The tip holder is the last live piece of a 450 A MIG torch. It passes current to the contact tip, turns the cooling water round and lets the argon out. z runs toward the arc.

Three copper pipes arrive and end at z 18: gas, 8 x 1 mm, on the axis, and two for water, 4 x 0.5 mm, 6.6 mm to either side. All are silver-soldered in and carry the current. A copper ring, bore 18.1, outside 20, from z 19 to 31, is there to close a water space. An insulating sleeve of 20.1 mm bore surrounds everything up to z 31.

The contact tip has an M8 thread, 9 mm long, and seats at z 48. A 4 mm wire liner runs down the axis to z 39. The gas nozzle round the front is 23 mm inside at z 34, narrowing to about 20 at z 48.

Water flows at 1.5 l/min and 3 bar. We make 150 a year.

Current, heat and solder all point to copper. The shape is round apart from the pipe sockets and two flats, so it is turned from bar. The sockets and flats are cut on the mill and the gas holes drilled in a jig.

The rear is 20 mm across, from z 12, with sockets 6 mm deep for the three pipes. That gives solder length for strength and current.

From the water sockets, 3 mm ways lead into a groove from z 22 to 28 with a 9.6 mm floor. Water enters on one side, runs round both ways and leaves on the other. The ring laps 3 mm on each side of the groove, where it is soldered. Under the groove, 1.4 mm of copper parts water from gas. Its section, π x (4.8² - 3.375²) = 37 mm², sees 12 A/mm² right beside the water.

Ahead of the ring the holder is 14 mm across, leaving 3 to 4.5 mm to the nozzle. Four 2.5 mm holes at z 34.5 let the gas out behind the M8 thread, which is 11 mm deep.

The front has two milled flats, 12 mm across, from z 38 to 48. With the nozzle off, one spanner holds the front by them while another turns the tip. A plain round front would give no hold, and the torque of every tip change would go into the soldered pipes. The gas pipe, soft from soldering, yields at about 2 N m (π/16 x (8⁴ - 6⁴)/8 = 69 mm³, at 30 MPa in shear), which a spanner on an M8 tip easily passes, and a torn joint lets water out at the arc. The flats leave 2 mm of copper over the thread.

CAD program (build123d, mm):

```python
"""Tip holder."""

from functools import cache
from types import SimpleNamespace as Sizes
from build123d import *

PITCH = {3: 0.5, 4: 0.7, 5: 0.8, 6: 1, 8: 1.25, 10: 1.5, 12: 1.75}
PLAY = 0.05
FLIP = Rot(180, 0, 0)
CUT = Mode.SUBTRACT


def circle(r, count, z=0, start=0):
    """Places on a bolt circle."""
    return [Rot(0, 0, start + 360 * k / count) * Pos(r, 0, z) for k in range(count)]


def flipped(places):
    return [p * FLIP for p in places]


GAS_PIPE, WATER_PIPE = Sizes(d=8, wall=1, start=276, end=18), Sizes(d=4, wall=0.5, start=262, end=18, y=6.6)


def corners(points):
    """The corners of an outline; a third number chamfers its corner."""
    out = []
    for k, (a, b, *chamfered) in enumerate(points):
        if not chamfered:
            out.append((a, b))
            continue
        for other in (points[k - 1], points[(k + 1) % len(points)]):
            way = Vector(other[0] - a, other[1] - b).normalized() * chamfered[0]
            out.append((a + way.X, b + way.Y))
    return out


def half_section(points):
    """The sketch of a turned piece, from (radius, z) corners."""
    with BuildSketch(Plane.XZ) as sketch:
        Polygon(*corners(points), align=None)
    return sketch.sketch


def ring_section(inner, outer, z0, z1, edge=0):
    cut = (edge,) if edge else ()
    return [(inner / 2, z0, *cut), (outer / 2, z0, *cut), (outer / 2, z1, *cut), (inner / 2, z1, *cut)]


@cache
def turned(*points):
    with BuildPart() as piece:
        revolve(half_section(points))
    return piece.part


def cut_at(places, tool):
    add([p * tool for p in places], mode=CUT)


def drilled(places, d, depth):
    """Plain holes, down each place's -z."""
    cut_at(places, turned(*ring_section(0, d, -depth, 0)))


WATER_WAY = WATER_PIPE.d - 2 * WATER_PIPE.wall


def water_pipes(z):
    """The cold one, then the warm one."""
    return [Pos(0, side * WATER_PIPE.y, z) for side in (-1, 1)]


TIP_SEAT, TIP_THREAD = 48, 8
JACKET = Sizes(d=20, lap=18, holder_from=12, start=19, end=31, groove=(22, 28), root=9.6)
FLATS = Sizes(across=12, start=38)  # for the spanner that keeps a tip change's torque off the pipes


def tip_holder_section():
    """It holds the contact tip and lets the gas out into the nozzle"""
    j, socket, core = JACKET, GAS_PIPE.d / 2 + PLAY, (TIP_THREAD - PITCH[TIP_THREAD]) / 2
    return [(socket, j.holder_from), (j.d / 2, j.holder_from, 0.3), (j.d / 2, j.start), (j.lap / 2, j.start), (j.lap / 2, j.groove[0]), (j.root / 2, j.groove[0]), (j.root / 2, j.groove[1]),
            (j.lap / 2, j.groove[1]), (j.lap / 2, j.end, 0.3), (7, j.end), (7, TIP_SEAT, 0.5), (TIP_THREAD / 2, TIP_SEAT), (TIP_THREAD / 2, TIP_SEAT - 11), (core, TIP_SEAT - 11),
            (core, GAS_PIPE.end), (socket, GAS_PIPE.end)]


def gas_holes():
    return [p * Rot(0, 90, 0) for p in circle(7, 4, 34.5)]


sockets = flipped(water_pipes(JACKET.holder_from))
with BuildPart() as holder:
    revolve(half_section(tip_holder_section()))
    drilled(sockets, WATER_PIPE.d + 2 * PLAY, WATER_PIPE.end - JACKET.holder_from)
    drilled(sockets, WATER_WAY, JACKET.groove[0] - JACKET.holder_from)
    drilled(gas_holes(), 2.5, 5)
    cut_at(circle(FLATS.across / 2, 2, FLATS.start), Solid.make_box(4, 16, 12, Plane((0, -8, 0))))

result = holder.part
```
